A toy's fist is hinged so that it gives way to a knock, and a spring must bring it back.

The hinge is a 2 mm pin. Measure from its centre: "along" toward the knuckles, "up" toward the car's ramp. The pocket round the pin is 5.7 mm long and 4.6 mm across. On the forearm the spring can push up under a plate at 26.5 mm behind the pin, whose underside is 9 mm up and nearly parallel to the forearm. On the fist it can push under the ramp 19 to 20 mm ahead, where the underside is about 20 mm up and slopes 25 degrees.

The shut fist needs 0.025 N m. It opens 26 degrees, which loads the spring further. Expect many small knocks, indoors. Two per toy makes 120,000 a year.

The pocket sits round the pin, so a torsion spring on the pin fits best. It needs no hooks, because each leg just rests under its surface.

I use 0.7 mm spring steel wire with a mean coil diameter of 3.5 mm. That leaves 2.8 mm inside for the 2 mm pin and 4.2 mm outside for the pocket. About 4.85 turns take 4.6 mm of length. Both legs are 28 mm long, which reaches both contact points, and they stand 124 degrees apart with the fist shut.

Counting the bending of the legs as 1.7 more turns, the rate is 200,000 × 0.7⁴ / (64 × 3.5 × 6.55) = 33 N mm per radian. Fitted with 45 degrees of wind, it gives 26 N mm. At 26 degrees more it gives 41 N mm, or about 1,200 MPa before allowing for curvature. Hard-drawn spring wire this thin takes that. The life is to be tested.

The model, in CadQuery:

```python
"""Fist spring, drawn wound, as it sits with the fist shut. Unloaded, its legs stand 79 degrees apart.

The origin is the pin's centre: x runs with the pin, y is the brief's "up" and z its "along". WRIST and INSERT_FLOOR are places (y, z) counted from the elbow's axis.
"""

import math
import cadquery as cq

WRIST = (-12, 95)
INSERT_FLOOR = [(-0.4, 1.2), (-1.6, 62)]
INSERT_T = 1.6
RAMP_R = 120
RAMP_STEP = 0.5
FIST_WALL = 1.7
FIST_SPRING_WIRE, FIST_SPRING_R, FIST_SPRING_TURNS, FIST_SPRING_LEG, FIST_SPRING_X = 0.7, 1.75, 5, 28, -15.1


def swung(corner, angle, about=(0, 0)):
    u, v, *rest = corner
    c, s = math.cos(math.radians(angle)), math.sin(math.radians(angle))
    return (about[0] + u * c - v * s, about[1] + u * s + v * c, *rest)


def polar(radius, angle):
    return swung((radius, 0), angle)


def ramp_centre():
    y, z = INSERT_FLOOR[1]
    return y + RAMP_R, z


def ramp_at(z, under=0.0):
    cy, cz = ramp_centre()
    return cy - math.sqrt((RAMP_R + under) ** 2 - (z - cz) ** 2)


def winding(wire, radius, turns, leg, enters, leaves, x, hand):
    """A torsion spring about X. The wire runs in at the angle enters, goes round counterclockwise from y to z, and leaves at the angle leaves."""
    wrap, pitch = 360 * turns + (leaves - enters + 180) % 360 - 180, wire + 0.1
    ends = [cq.Vector(x, *swung((radius, -leg), enters)), cq.Vector(x + hand * pitch * wrap / 360, *swung((radius, leg), leaves))]
    return dict(wire=wire, radius=radius, enters=enters, wrap=wrap, pitch=pitch, x=x, hand=hand, ends=ends)


def fist_winding():
    """One leg bears under the track insert and the other under the fist's ramp."""
    def touch(under, near, way):
        (y0, z0), (y1, z1) = [(ramp_at(z, under), z) for z in (near - 1, near + 1)]
        normal = math.atan2(y0 - y1, z1 - z0)
        reach = (y0 - WRIST[0]) * math.cos(normal) + (z0 - WRIST[1]) * math.sin(normal) - FIST_SPRING_WIRE / 2
        return math.degrees(normal + way * (math.acos(reach / math.hypot(FIST_SPRING_R, FIST_SPRING_LEG)) - math.atan2(FIST_SPRING_LEG, FIST_SPRING_R)))
    return winding(FIST_SPRING_WIRE, FIST_SPRING_R, FIST_SPRING_TURNS, FIST_SPRING_LEG, touch(INSERT_T, WRIST[1] - 26.5, -1), touch(RAMP_STEP + FIST_WALL, WRIST[1] + 19, 1), FIST_SPRING_X, 1)


w = fist_winding()

frame = cq.Plane(origin=(w["x"], 0, 0), xDir=(0, *polar(w["radius"], w["enters"])), normal=(w["hand"], 0, 0))
turns = cq.Wire.makeHelix(w["pitch"], w["pitch"] * w["wrap"] / 360, w["radius"], lefthand=w["hand"] < 0).moved(cq.Location(frame))
spring = (
    cq.Workplane(cq.Plane(origin=turns.startPoint(), normal=turns.tangentAt(0)))
    .circle(w["wire"] / 2)
    .sweep(turns, isFrenet=True)
)
for start, end in zip((turns.startPoint(), turns.endPoint()), w["ends"]):
    face = spring.faces("%PLANE").faces(cq.selectors.NearestToPointSelector(start.toTuple())).val()
    spring = spring.union(cq.Workplane(obj=cq.Solid.extrudeLinear(face, end - start)))

result = spring
```
